- Closes the underside of a pool cleaner's handle, carries two guide wheels and shuts the handle's open space off from the suction behind.
- Datum: x from the middle, y forward from the chassis's front wall, z up from its top edge, on which the liner rests.
- Shell: seats at (±101, 37, 13) and (±102, 9, 13) for 3.5 screws. Bosses 7.5 across at (±103, 23) pass down to z 0. Hand slot 153 × 32 at z 16, y 1.7 to 33.8. Front lip at y 55, z 22.
- The suction gap to close is at y 3.5, x 79 to 159, up to the shell's underside.
- Wheels: pins 5 × 30 along x, centred at (±127.2, 41, 13); hubs 23.1 long, tyres 45 across and 20.5 wide. A rib of the shell stands 0.8 beyond each pin's outer end.
- Loads: 200 N forward on the handle, shared with the shell; 45 N on each wheel.
- Sun and pool water.
- 20,000 a year.

Hands, sun and pool water all reach this part, so it is injection moulded in ASA. It is a tray with 2.5 mm walls, open upward, which together with the shell makes the handle a closed, smooth grip. The slot's lower half is part of the tray, so fingers meet no raw edge inside.

Four screws in wells from below tie it to the shell. Shared evenly, 200 N puts 50 N on each.

Each wheel runs between the tray's end wall and an outer fork 3.4 mm thick at its foot and 2.9 mm at the pin. The pin's holes are 4.94 mm for a 5 mm pin, so its press fit holds the pin until the liner is in the shell. ASA relaxes under a lasting strain, here 0.06 / 4.94 = 1.2%, so from then on the shell's rib keeps the pin in: it can creep out by 0.8 mm at most, and the inner hole is 2.5 mm deep. The inner hole is blind, with a pad behind it that stops the pin. Both holes lie on one line and are formed by a slide from each side.

A bulkhead on each side, 2.2 mm thick at its foot and 1.6 mm at its top, follows the shell's underside and closes the gap to about 1 mm or less, so the pumps draw little water past the handle.

The model, in build123d:

```python
"""Handle liner. Here y runs rearward, and the brief's datum, the top edge of the chassis's front wall, lies at y -168, z 165."""

import math
from build123d import *

SIDES = (-1, 1)
WALL = 2.5
DRAFT = 1
LEAST_DRAFT = 0.6
BIG_HOLE = 4.2
BIG_BOSS = 7.5
SHELL_ROWS = [(-228, 128, 189.5, 190.5, 152, 181), (-210, 126, 193, 194.5, 154, 185), (-184, 124, 197, 198.5, 158.5, 179),
              (-157, 126, 200, 201, 163, 177.5), (-120, 136, 200.5, 204, 169, 181), (-75, 145, 205, 209, 173, 186),
              (-26, 149, 212, 217, 175, 193), (24, 150, 219.5, 226, 175, 201), (83, 147, 226, 232.5, 173.5, 211),
              (115, 144, 230, 236, 171, 215), (160, 140, 231, 240, 168, 216), (195, 137, 227, 238, 163, 209),
              (220, 134, 218, 226, 159, 203), (245, 131, 204, 208, 155, 197)]
SHELL_FRONT = -223.5
SHELL_LEAN = 2
RIM_Z, RIM_SLOPE, RIM_FRONT_Z = 175, 0.06, 165
LIP_Z, WING_Y, LINER_LEAN = 187, -194, 16
SLOT_REAR, SLOT_FRONT, SLOT_HALF, SLOT_TOP, SLOT_JOINT, SLOT_DRAFT = -167, -204.5, 79, 200, 181, 8
NOTCH_IN, NOTCH_OUT, NOTCH_REAR = 115.5, 139, -185
FRONT_SCREW = (103, -191)
LINER_SCREWS, LINER_SEAT, BULKHEAD_Y = [(101, -205), (102, -177)], 178, -171.5
GUIDE_X = 127.25
GUIDE_Y = -209
GUIDE_Z = 178
GUIDE_PIN = 5
GUIDE_PIN_L = 30
TUB_FRONT = -168


def tan(degrees):
    return math.tan(math.radians(degrees))


def both(*solids):
    """The solids and their mirror images across the robot's middle."""
    return [*solids, *(s.mirror(Plane.YZ) for s in solids)]


def pairs(points):
    return [(s * x, y) for x, y in points for s in SIDES]


def outline(points, plane=Plane.XY):
    """A face through corners (u, v) or (u, v, radius)."""
    face = Face(Wire.make_polygon([p[:2] for p in points]))
    for p in points:
        if len(p) > 2 and p[2] > 0:
            face = face.fillet_2d(p[2], [min(face.vertices(), key=lambda v: math.hypot(v.X - p[0], v.Y - p[1]))])
    return plane * face


def oblong(x0, x1, y0, y1, r=0, z=0):
    return outline([(x0, y0, r), (x1, y0, r), (x1, y1, r), (x0, y1, r)], Plane.XY.offset(z))


def block(x0, x1, y0, y1, z0, z1, r=0, draft=0):
    """A block that has these sizes at z0 and narrows toward z1 by the draft; a negative draft widens it."""
    if draft < 0:
        g = abs(z1 - z0) * tan(-draft)
        return block(x0 - g, x1 + g, y0 - g, y1 + g, z1, z0, r + g if r else 0, -draft)
    face = oblong(x0, x1, y0, y1, r, z0)
    if not draft:
        return Solid.extrude(face, (0, 0, z1 - z0))
    return Solid.extrude_taper(face if z1 > z0 else -face, (0, 0, z1 - z0), draft)


def post(d, z0, z1, at=(0, 0), draft=0):
    """A round post, d across at z0, that narrows toward z1 by the draft."""
    plane, high = Plane((*at, z0), z_dir=(0, 0, z1 - z0)), abs(z1 - z0)
    return Solid.make_cone(d / 2, d / 2 - high * tan(draft), high, plane) if draft else Solid.make_cylinder(d / 2, high, plane)


def across(points, x0, x1):
    """Corners (y, z) extruded along x."""
    return Solid.extrude(outline(points, Plane.YZ.offset(x0)), (x1 - x0, 0, 0))


def along(points, y0, y1):
    """Corners (x, z) extruded along y."""
    return Solid.extrude(outline(points, Plane.XZ.offset(-y0)), (0, y1 - y0, 0))


def between(first, second):
    return Solid.make_loft([first.outer_wire(), second.outer_wire()], ruled=True)


def outward(side, x, y, z, turn=0):
    """A place whose z points out of that side of the robot, with its y up."""
    return Plane((side * x, y, z), x_dir=(0, side, 0), z_dir=(side, 0, 0)).location * Rot(0, 0, turn)


def eased(rows, at):
    """The row at that first value, on curves through the rows that never overshoot them."""
    rates = [[(v - u) / (b[0] - a[0]) for u, v in zip(a, b)] for a, b in zip(rows, rows[1:])]
    slopes = [rates[0], *([2 * p * q / (p + q) if p * q > 0 else 0 for p, q in zip(a, b)] for a, b in zip(rates, rates[1:])), rates[-1]]
    k = max(0, min(len(rows) - 2, sum(r[0] <= at for r in rows) - 1))
    h = rows[k + 1][0] - rows[k][0]
    t = (at - rows[k][0]) / h
    return [(1 + 2 * t) * (1 - t) ** 2 * a + t * (1 - t) ** 2 * h * p + t * t * (3 - 2 * t) * b + t * t * (t - 1) * h * q
            for a, b, p, q in zip(rows[k], rows[k + 1], slopes[k], slopes[k + 1])]


def rim_z(y):
    return RIM_Z + RIM_SLOPE * y


def rim_x(y):
    *_, x, z = eased(SHELL_ROWS, y)
    return x + (z - rim_z(y)) * tan(SHELL_LEAN)


def skin_z(x, y):
    """About how high the shell's deck or rail lies."""
    _, deck_x, deck_z, middle, side_x, side_z = eased(SHELL_ROWS, y)
    return middle + (deck_z - middle) * (x / deck_x) ** 2 if abs(x) < deck_x else deck_z + (side_z - deck_z) * (abs(x) - deck_x) / (side_x - deck_x)


def under_rim():
    kink = (RIM_FRONT_Z - RIM_Z) / RIM_SLOPE
    return across([(-320, 60), (320, 60), (320, rim_z(320)), (kink, RIM_FRONT_Z), (WING_Y, RIM_FRONT_Z), (WING_Y - 36, RIM_FRONT_Z + 12), (-320, RIM_FRONT_Z + 12)], -280, 280)


def slot_plan(grow, z):
    """The carrying slot at height z."""
    g = grow - (SLOT_TOP - z) * tan(SLOT_DRAFT)
    half = [(SLOT_HALF - 2 + g, SLOT_FRONT - g, 13 + g), (SLOT_HALF + g, SLOT_REAR + g, 5 + g)]
    return outline(half + [(-x, y, r) for x, y, r in half[::-1]], Plane.XY.offset(z))


def liner_body(t):
    """The liner's tray, a depth t inside its skin."""
    z0, half = RIM_FRONT_Z + t, NOTCH_IN - 0.6 - t
    tray = block(-half, half, SHELL_FRONT + t, -150, LIP_Z - 0.2, z0, 2.6 - 0.7 * t, DRAFT)
    lean = [(SHELL_FRONT + 1.05 * t + (LIP_Z - 3 - z) * tan(LINER_LEAN), z) for z in (160, 200)]
    tray &= across([*lean, (-140, 200), (-140, 160)], -130, 130)
    inner = t - (SLOT_TOP - SLOT_JOINT) * tan(SLOT_DRAFT)
    slot = between(slot_plan(inner + 0.7, SLOT_TOP).moved(Pos(0, 0, 160 - SLOT_TOP)), slot_plan(inner - 0.2, SLOT_TOP).moved(Pos(0, 0, 190 - SLOT_TOP)))
    return tray.cut(slot, *(post(8.6 + 2 * t, LINER_SEAT - WALL + t, 160, at, -DRAFT) for at in pairs(LINER_SCREWS)))


def liner_top():
    """What lies over the liner's walls: they are lower round the slot and behind the wheels."""
    return [block(-SLOT_HALF - 6, SLOT_HALF + 6, SLOT_FRONT - 4, -140, SLOT_JOINT - 0.1, 200),
            across([(-150, 200), (NOTCH_REAR - 7.2, 200), (NOTCH_REAR - 5, RIM_FRONT_Z + WALL + 0.01), (-150, RIM_FRONT_Z + WALL + 0.01)], NOTCH_IN - 4.5, 170)]


def bulkhead():
    """Shuts the handle's open room off from the suction; it follows the shell's underside."""
    y, deck, side = BULKHEAD_Y, eased(SHELL_ROWS, BULKHEAD_Y)[1] - 1, rim_x(BULKHEAD_Y) - WALL - 0.5
    under = lambda x, gap: (x, skin_z(x, y) - WALL - gap)
    edge = [(SLOT_HALF - 1.5, RIM_FRONT_Z), (side, RIM_FRONT_Z), under(side - 0.5, 1), under((deck + side) / 2, 0.2), under(deck, 0.6), under(SLOT_HALF + 2.6, 0.6),
            (SLOT_HALF + 0.3, SLOT_JOINT - 0.1), (SLOT_HALF - 1.4, SLOT_JOINT - 0.1)]
    return along(edge, y - 2, y + 2) & block(60, 170, y - 1.1, y + 1.1, RIM_FRONT_Z, 200, draft=LEAST_DRAFT)


def guide_pin_place(side):
    return outward(side, GUIDE_X - GUIDE_PIN_L / 2, GUIDE_Y, GUIDE_Z)


low, behind, eye = RIM_FRONT_Z, TUB_FRONT + 3.5, GUIDE_Z + 6
with BuildPart() as part:
    add(liner_body(0))
    add(liner_body(WALL), mode=Mode.SUBTRACT)
    add([liner_top()[0], *both(liner_top()[1]), block(-170, 170, behind, -140, 160, 200)], mode=Mode.SUBTRACT)
    # floor under the wings, the wheels' outer forks, pads behind the pins' blind holes and the bulkhead
    wing = outline([(NOTCH_IN - 3, behind), (NOTCH_IN - 3, NOTCH_REAR + 2), (NOTCH_OUT + 0.4, NOTCH_REAR + 2, 3), (NOTCH_OUT + 0.4, WING_Y),
                    (153.5, WING_Y, 2), (158, behind)], Plane.XY.offset(low))
    fork = block(NOTCH_OUT + 0.4, NOTCH_OUT + 3.8, GUIDE_Y - 7.5, TUB_FRONT, low, eye, draft=DRAFT).cut(under_rim())
    fork &= across([(GUIDE_Y - 9, low), (TUB_FRONT, low), (TUB_FRONT, low + WALL), (NOTCH_REAR + 4, low + 7), (GUIDE_Y + 7, eye), (GUIDE_Y - 9, eye)], 130, 150)
    pad = block(NOTCH_IN - 5.2, NOTCH_IN - 2, GUIDE_Y - 4.5, GUIDE_Y + 4.5, low + 1, eye, draft=DRAFT)
    add(both(Solid.extrude(wing, (0, 0, WALL)), fork, pad, bulkhead()))
    add([guide_pin_place(s) * post(GUIDE_PIN - 0.06, 0, GUIDE_PIN_L + 3) for s in SIDES], mode=Mode.SUBTRACT)
    add([*(post(BIG_HOLE, 170, 180, at) for at in pairs(LINER_SCREWS)), *(post(BIG_BOSS + 0.7, 160, 170, at) for at in pairs([FRONT_SCREW]))], mode=Mode.SUBTRACT)

result = part.part
```
